- Front window of a toy robot's face. Behind it, lit eyes and a smile must show; unlit, the face should look plain black.
- Datum: the seat in the white surround, square to the lens axis; forward is positive.
- Surround: opening 44 mm across at the seat, widening forward by 4° a side. The seat is a flat ring 46.2 mm across outside; behind it the surround is open, with 46.8 mm clear across.
- Face mask behind the lens: a dome of 51 mm radius, its top at +6.15 mm, 41.1 mm across at its edge. Its flat rim presses forward from -1.1 mm. A pale blue diffuser fills its windows for eyes and smile, flush with its face.
- Three small LEDs of 10 mA light the face.
- A child's thumb may press anywhere on the front with 30 N. Scratches and falls.
- 100,000 a year.

Thumb pressure and falls decide the material: polycarbonate, tinted black but clear, so that the LEDs shine through and the unlit mask and diffuser disappear: room light crosses the tint twice, the LEDs' light only once. Bare polycarbonate scratches easily, so the front has a clear acrylic hard coat about 0.01 mm thick.

The front is a shallow dome that stands 7.5 mm ahead of the seat, which is stiffer than a flat pane. The wall is 1.2 mm, and the inside follows the mask at 0.15 mm, so a hard push brings the lens to rest on the mask after a small bend. The front edge is rounded by 0.8 mm.

A flange 46.6 mm across and 1.1 mm thick lies behind the seat, and the opening keeps the lens centred. It fills the space between seat and mask rim, so the lens is clamped from behind and can't be pushed or pulled out forward.

The mould is polished. It parts behind the flange and is gated at the flange's edge, where the surround hides both marks. The hard coat, of a grade made for polycarbonate, is sprayed on after moulding and cured under ultraviolet light. Where it runs down the side, the lens still fits: the opening clears the bare lens by 0.05 mm all round at the seat.

The part in build123d (millimetres):

```python
"""Lens. Its z points forward from the seat. Names that end in _Y are places on the robot, where forward is negative."""

from math import radians, tan
from build123d import *

DRAFT = 1.0
LENS_R = 21.9
LENS_RIM_Y = -31.2
LENS_APEX_Y = -36
LENS_T = 1.2
LENS_CURVE = (LENS_R**2 + (LENS_RIM_Y - LENS_APEX_Y) ** 2) / (2 * (LENS_RIM_Y - LENS_APEX_Y))
SEAT_Y, FLANGE_R, FILM = -28.5, 23.3, 1.1  # FILM: the lens' flange, and the wall of mask and diffuser
CUT = Mode.SUBTRACT
DOWN = (Align.CENTER, Align.CENTER, Align.MAX)


def dome_height(depth, r):
    """How far before the lens' seat lies, at r from the axis, the dome that runs depth behind the lens' face."""
    return SEAT_Y - LENS_APEX_Y - LENS_CURVE + ((LENS_CURVE - depth) ** 2 - r * r) ** 0.5


def dome(depth, r, foot):
    """The solid under that dome, r at its edge, down to foot; z points forward from the lens' seat."""
    edge = dome_height(depth, r)
    with BuildPart() as solid:
        with BuildSketch(Plane.XZ):
            with BuildLine():
                ThreePointArc((0, dome_height(depth, 0)), (r / 2, dome_height(depth, r / 2)), (r, edge))
                Polyline((r, edge), (r + (edge - foot) * tan(radians(DRAFT)), foot), (0, foot), (0, dome_height(depth, 0)))
            make_face()
        revolve(axis=Axis.Z)
    return solid.part


with BuildPart() as lens:
    add(dome(0, LENS_R, -FILM))
    fillet(lens.edges().filter_by(GeomType.CIRCLE).filter_by(lambda e: abs(e.radius - LENS_R) < 0.01), 0.8)
    Cylinder(FLANGE_R, FILM, align=DOWN)
    add(dome(LENS_T, LENS_R - LENS_T, -FILM), mode=CUT)

result = lens.part  # the hard coat on its front, about 0.01 mm, isn't drawn
```
